Coolant can splash forward past the left end of our grinder's workhead, where the sliding door does not reach. Close that gap with a small shield on the front of the workhead's foot.

The foot's front face is 290 mm long and 40 mm high, and stands on the table. Measure from its lower left corner. It has two M8 threads, 17 and 57 mm to the right and 20 mm up.

The shut door covers everything from 78 mm rightward. The bracket that carries the door begins at 85 mm, close to the plane of the foot's face, and must not be touched. Above, the workhead's belt cover swings across at a height of 93 mm.

The foot is lifted off and set down again with the shield on it, and must sit flat on the table. Apart from splashes, expect a knock of 50 N from a hand. We need 120 a year.

A flat plate is enough, laser cut from 2 mm steel sheet and painted against the coolant.

It runs from the foot's left end to the door's edge, 78 mm, and so stays 7 mm short of the door's bracket. The lower edge is 4 mm above the table. If it reached lower than the foot's sole, the foot would no longer sit flat.

The top is at 89 mm, 4 mm under the swinging belt cover. The plate is therefore 85 mm high, with 49 mm standing free above the foot.

A 50 N knock at the top edge bends it with 50 x 49 = 2450 N mm. Its section is 78 x 2² / 6 = 52 mm³, so the stress is 47 MPa and it springs back.

The two 9 mm holes fit the foot's threads.

CAD program (FreeCAD, mm):

```python
"""Splash wing, seen from the front.

x runs to the right from the middle of the foot, y up from the workhead's axis, z out from the foot's face.
The lower left corner of the foot's face is at x = -145, y = -165.
"""

import FreeCAD as App
import Part
from FreeCAD import Vector

CLEAR = {4: 4.5, 5: 5.5, 6: 6.6, 8: 9, 10: 11, 12: 13.5, 16: 17.5}
SHEET = 2
WAY_Z = 810
WAY_GAP = 2
TABLE_T = 68
TABLE_TOP = WAY_Z + WAY_GAP + TABLE_T
SWIVEL_T = 45
CENTRE_Z = 1090
SOLE = TABLE_TOP + SWIVEL_T - CENTRE_Z
WORK_BASE_L = 290
WING_SCREWS = [(x, SOLE + 20) for x in (-128, -88)]

part = Part.makeBox(78, -76 - (SOLE + 4), SHEET, Vector(-WORK_BASE_L / 2, SOLE + 4, 0))
upright = [e for e in part.Edges if e.BoundBox.ZLength > SHEET / 2]
part = part.makeFillet(2, upright)

for x, y in WING_SCREWS:
    part = part.cut(Part.makeCylinder(CLEAR[8] / 2, SHEET + 2, Vector(x, y, -1)))

result = part
Part.show(result)
```
